- One of two upright landing legs under a 900 g multirotor, beside its battery.
- Datum: floor and the leg's middle; y fore and aft, z up.
- Tray: 1.6 mm thick, underside at z = 48.4. M3 screws come down through it at y = ±39.5. Pillar screw heads, 5.7 mm across and 1.65 mm high, hang below it at y = ±22.5, centred 1.5 mm to one side of the leg's middle plane.
- Body plate: 1.6 mm thick, underside at z = 60. Tray and body plate both have slots, 1.9 mm wide, for 8 mm tongues at y = ±52.5.
- Skids: 1.6 mm plates on edge, crossing at y = ±64.5. Each has a slot with its floor at z = 19 and a window from z = 6.35 to 10.15, 2.8 mm wide.
- A skid pushes on by hand and comes off with a key.
- Landings: 22.5 N sideways at the floor, which puts 48 N on each tongue at the body plate; 22.5 N fore or aft at one skid; 34 N pulling a skid off.
- 6,000 a year.

Two plates 11.6 mm apart can hold a thin leg upright, so the tongues pass through both. Sideways, each tongue carries 48 N at the upper plate: 48 × 11.6 / (8 × 1.6² / 6) = 163 MPa. The leg is 1.6 mm FR4, routed, with corners relieved for a 1 mm cutter.

The screws pull it up by nuts in windows 3.5 mm below the top edge. Shallow recesses clear the pillar screws.

Each toe is a fork over the skid, with a latch cut free behind it. The latch is 3.6 mm wide and hooks 0.8 mm into the skid's window. Opening it strains it by about 1.5 × 3.6 × 0.8 / 26² = 0.6%. It should hold some 50 N, but only about 31 N without friction, so the 34 N case needs a test.

The latch is set back, which leaves the fork's inner prong 4.85 mm wide for fore and aft loads.

The model, in CadQuery:

```python
"""Leg. An arch, drawn up to the tray by two screws whose nuts lie in its windows, with a fork and a latch for each skid. Its y is the height above the floor."""

import math
import cadquery as cq

PLATE = 1.6
PLAY = 0.15  # on each side of a plate on edge, which may be 10% over, in a slot that is routed 0.1 under
SLOT = PLATE + 2 * PLAY
CUTTER = 1.0  # smallest router bit, which relieves the corners of joints
LEAD_IN = 0.5
M3_HOLE = 3.2
PILLAR_LENGTH = 10
POWER_HUB_Z = 60
TRAY_Z = POWER_HUB_Z - PILLAR_LENGTH - PLATE
BOARD_SQUARE = 45  # standard flight board pattern: M3 on a 45 mm square
LEG_TOE = (70, 11.5)
LEG_SHOULDER, LEG_KNEE, LEG_CROTCH = 59, (69, 32), (22, 33)
LEG_CORNER_R = 2
TONGUE_Y, TONGUE_WIDTH = 52.5, 8  # through both the tray and the body plate, which hold the leg upright between them
LEG_SCREW_Y, LEG_SCREW_DEPTH = 39.5, 9.5  # under windows in the body plate and in the plate above it, where a straight driver reaches
NUT_SEAT, NUT_WINDOW = 3.5, (5.7, 3)
HEAD_RELIEF = (7, 2.5)  # clears a pillar's screw
LATCH_Y = 55.4  # set back, so that the fork's inner prong is as strong as its outer one when a skid catches on the ground
LATCH_WIDTH, LATCH_ROOT_Z = 3.6, 34
LATCH_ELBOW_R = 1.5
BARB, BARB_Z, BARB_HEIGHT, BARB_LAND, BARB_RAMP = 0.8, 10, 3.5, 0.7, 25
SKID_Y = 64.5  # the rear skid mirrors the front one
HALVING_Z = 19  # where a leg rests in a skid


def corners_at(body, *points):
    """The body's upright edge nearest each point."""
    edges = body.edges("|Z")
    return body.newObject([edges.edges(cq.selectors.NearestToPointSelector((*p, PLATE / 2))).val() for p in points])


def halving_slot(depth):
    """A slot for a crossing plate: its relieved floor at the origin, its flared mouth at y = -depth."""
    half = SLOT / 2
    flank = [(half, 0), (half, LEAD_IN - depth), (half + LEAD_IN, -depth), (half + LEAD_IN, -depth - PLATE)]
    return (
        cq.Workplane("XY")
        .polyline(flank + [(-x, y) for x, y in reversed(flank)])
        .close()
        .extrude(PLATE)
        .moveTo(0, -CUTTER / 2)
        .slot2D(SLOT + CUTTER, CUTTER)
        .extrude(PLATE)
    )


toe_z = LEG_TOE[1]
back, front, tip = LATCH_Y - LATCH_WIDTH / 2, LATCH_Y + LATCH_WIDTH / 2, SKID_Y - PLATE / 2 + BARB
sole, ramp = BARB_Z - BARB_HEIGHT, (BARB_HEIGHT - BARB_LAND) * math.tan(math.radians(BARB_RAMP))
slot = halving_slot(HALVING_Z - toe_z)

# one half of the arch, with its latch
arch = (
    cq.Workplane("XY")
    .moveTo(0, LEG_CROTCH[1])
    .lineTo(*LEG_CROTCH)
    .tangentArcPoint((back, toe_z), relative=False)
    .lineTo(back, sole)
    .lineTo(tip - ramp, sole)
    .lineTo(tip, BARB_Z - BARB_LAND)
    .lineTo(tip, BARB_Z)
    .lineTo(front, BARB_Z)
    .lineTo(front, toe_z)
    .lineTo(*LEG_TOE)
    .threePointArc(LEG_KNEE, (LEG_SHOULDER, TRAY_Z))
    .lineTo(0, TRAY_Z)
    .close()
    .extrude(PLATE)
)
latch_end = toe_z - CUTTER  # the slots beside the latch run out below the toe
arch = (
    arch.pushPoints([(x, (LATCH_ROOT_Z + latch_end) / 2) for x in (back - CUTTER / 2, front + CUTTER / 2)])
    .slot2D(LATCH_ROOT_Z - latch_end, CUTTER, 90)
    .cutBlind(PLATE)
)
arch = corners_at(arch, LEG_TOE, (back, sole)).fillet(LEG_CORNER_R)
arch = corners_at(arch, (front, BARB_Z)).fillet(LATCH_ELBOW_R)
arch = corners_at(arch, (back - CUTTER, toe_z + CUTTER)).fillet(CUTTER / 2)

# tongue, with relieved corners at its root
tongue_height = POWER_HUB_Z + PLATE - TRAY_Z
tongue = (
    cq.Workplane("XY")
    .moveTo(TONGUE_Y, TRAY_Z + tongue_height / 2)
    .rect(TONGUE_WIDTH, tongue_height)
    .extrude(PLATE)
    .edges("|Z and >Y")
    .chamfer(LEAD_IN)
)
root = (TONGUE_WIDTH + CUTTER) / 2
arch = (
    arch.pushPoints([(TONGUE_Y - root, TRAY_Z), (TONGUE_Y + root, TRAY_Z)])
    .circle(CUTTER / 2)
    .cutBlind(PLATE)
    .union(tongue)
)

# pillar's screw, leg's screw and its nut
head_relief = (
    cq.Workplane("XY")
    .moveTo(BOARD_SQUARE / 2, TRAY_Z)
    .rect(HEAD_RELIEF[0], 2 * HEAD_RELIEF[1])
    .extrude(PLATE)
    .edges("|Z")
    .fillet(CUTTER)
)
screw_slot = cq.Workplane("XY").moveTo(LEG_SCREW_Y, TRAY_Z).slot2D(2 * LEG_SCREW_DEPTH, M3_HOLE, 90).extrude(PLATE)
nut_window = (
    cq.Workplane("XY")
    .moveTo(LEG_SCREW_Y, TRAY_Z - NUT_SEAT - NUT_WINDOW[1] / 2)
    .rect(*NUT_WINDOW)
    .extrude(PLATE)
    .edges("|Z and <Y")
    .fillet(CUTTER / 2)
    .moveTo(LEG_SCREW_Y, TRAY_Z - NUT_SEAT - CUTTER / 2)
    .slot2D(NUT_WINDOW[0] + CUTTER, CUTTER)
    .extrude(PLATE)
)
arch = arch.cut(head_relief).cut(screw_slot).cut(nut_window)
arch = arch.cut(slot.translate((SKID_Y, HALVING_Z, 0)))

leg = arch.union(arch.mirror("YZ"))

result = leg
```
